- Stiff backing for a rubber lip seal, fixed in the stationary ring of a ball bearing. Axial sizes run from the ball centres.
- The ring offers a flat step at 6 mm, from 39 mm in diameter outward. Around it is a recess 41.8 mm across that ends at 7.5 mm, behind a 41 mm mouth.
- It goes in through the mouth and must then stay, with no added fastener.
- The rubber is moulded onto it, reaches from 38.4 mm in diameter inward, and must grip its inner edge. The mould needs a flat, bare margin outside the rubber to shut on.
- A shield spins from 7.9 mm outward.
- Grease on one side, damp and dust on the other.
- Two per bearing, 200,000 a year.

It has to pass a 41 mm mouth and then fill a 41.8 mm recess, so the metal must yield once and hold. Drawn DC01 strip, 0.4 mm thick, does that. The cup goes in 40.8 mm across and 2 mm high, and its rim is rolled out in place to 41.8 mm and 1.5 mm. The rim then sits 0.4 mm a side behind the mouth.

The flat web rests on the step at 6 mm. Its hole is 36.4 mm, so the rubber covers a 1 mm band of the web's front face and wraps the edge. While the cup is still 40.8 mm across, about 0.4 mm of flat steel between the rubber and the bend stays bare for the mould.

The rim ends 0.4 mm short of the shield. The steel is phosphated so that the rubber bonds.

The part in OpenSCAD (millimetres):

```openscad
// Seal carrier.

$fn = 192;

SEAL_Z = 6;
SEAL_GROOVE = 41.8;
SEAL_WIDE = 1.5;
CARRIER_T = 0.4;  // a cup whose rim is rolled into the outer ring's groove
CARRIER_BEND = 0.4;
CARRIER_IN = 36.4;
outside = SEAL_GROOVE;
high = SEAL_WIDE;

rim = (outside - CARRIER_T) / 2;
web = SEAL_Z + CARRIER_T / 2;

// Points of an arc about c, from angle a to angle b
function arc(c, r, a, b, steps = 24) =
    [for (i = [0:steps]) let (t = a + (b - a) * i / steps) c + r * [cos(t), sin(t)]];

module carrier_profile() {
    bend = CARRIER_BEND + CARRIER_T / 2;  // radius at mid-thickness
    centre = [rim - bend, web + bend];

    polygon(concat(
        [[CARRIER_IN / 2, web - CARRIER_T / 2]],
        arc(centre, CARRIER_BEND + CARRIER_T, -90, 0),
        [[rim + CARRIER_T / 2, SEAL_Z + high], [rim - CARRIER_T / 2, SEAL_Z + high]],
        arc(centre, CARRIER_BEND, 0, -90),
        [[CARRIER_IN / 2, web + CARRIER_T / 2]]
    ));
}

module carrier() {
    rotate_extrude() carrier_profile();
}

carrier();
```
